A rotary switch snaps over because two spring-loaded rollers ride on a star-shaped wheel. Please design the carriage that holds one roller; we need 200,000 a year.

The datum is the roller's axis at rest, and "outward" means away from the wheel.

- Roller: a bush 5 mm in diameter and 4 mm long, on a hardened axle 2 x 7.8 mm that must not work loose.
- Springs: two, 6.2 mm outside, centred 6.3 mm either side of the roller's middle. They push against a wall 15.3 mm outward. Each gives 19 N at 14.3 mm length and 43 N at 10.4 mm.
- Motion: 3.9 mm outward at each crest. There the roller carries 2 x 43 = 86 N. The wheel's flanks also push it sideways.
- Guide: a greased channel in glass-filled nylon, 21.1 mm wide and 8.1 mm high along the axle.
- Wheel: only the roller may touch it. Beside the roller, there is room to 0.3 mm inward of the datum.

The springs need 14.3 mm of the 15.3 mm between roller axis and wall, so they cannot stand behind the carriage. They sit inside it, in 6.6 mm bores whose floors lie 1 mm outward of the axis. The body is 10 mm long and at a crest still clears the wall by 15.3 - 3.9 - 10 = 1.4 mm.

It measures 20.8 x 7.8 mm, which leaves 0.3 mm of play each way for sliding and for swelling by moisture. The bores then leave walls of only 0.6 mm to the outside, and just 0.43 mm to the roller's slot, over a height of 1.7 mm. I mould it in unfilled PA6, which fills such thin walls and has no glass to scrape the channel.

The roller runs in a fork with a slot 4.3 mm wide at its mouth. The fork ends 0.3 mm short of the roller's surface, so it stays off the wheel. The axle is pressed into a 1.96 mm hole. On the crest its seats carry 86 N / (1.96 x 3.35 mm) = 13 MPa.

The core forms the bores and a pocket between them; one slide forms the axle's hole.

CAD program (CadQuery, mm):

```python
"""Detent slider."""

import cadquery as cq

DRAFT, PLAY = 0.6, 0.2
ROLLER_R, ROLLER_L, AXLE_D = 2.5, 4, 2
SLIDER_W, SLIDER_H, SLIDER_L, SLIDER_FLOOR, SPRING_XS = 20.8, 7.8, 10, 1, (-6.3, 6.3)
DETENT_SPRING = dict(outer=6.2)

# the spring end of the slider, looking down into it
top = cq.Workplane("XY", origin=(0, 0, SLIDER_L)).workplane(invert=True)

slider = top.rect(SLIDER_W, SLIDER_H).extrude(SLIDER_L, taper=DRAFT)

fork = cq.Workplane("XZ").circle(ROLLER_R - 0.3).extrude(SLIDER_H / 2 - 0.1, both=True)
slider = slider.union(fork)  # fork of the roller

roller_pocket = (
    cq.Workplane("XY", origin=(0, 0, -ROLLER_R))
    .rect(2 * (ROLLER_R + PLAY), ROLLER_L + 0.3)
    .extrude(2 * ROLLER_R + PLAY, taper=DRAFT)
)
slider = slider.cut(roller_pocket)

axle_hole = cq.Workplane("XZ").circle((AXLE_D - 0.04) / 2).extrude(SLIDER_H / 2, both=True)
slider = slider.cut(axle_hole)

spring_pockets = (
    top.pushPoints([(x, 0) for x in SPRING_XS])
    .circle((DETENT_SPRING["outer"] + 0.4) / 2)
    .extrude(SLIDER_L - SLIDER_FLOOR, taper=DRAFT)
)
slider = slider.cut(spring_pockets)

coring = top.rect(4.4, SLIDER_H - 2.6).extrude(SLIDER_L - (ROLLER_R + 1.7), taper=DRAFT)
slider = slider.cut(coring)  # coring

result = slider
```
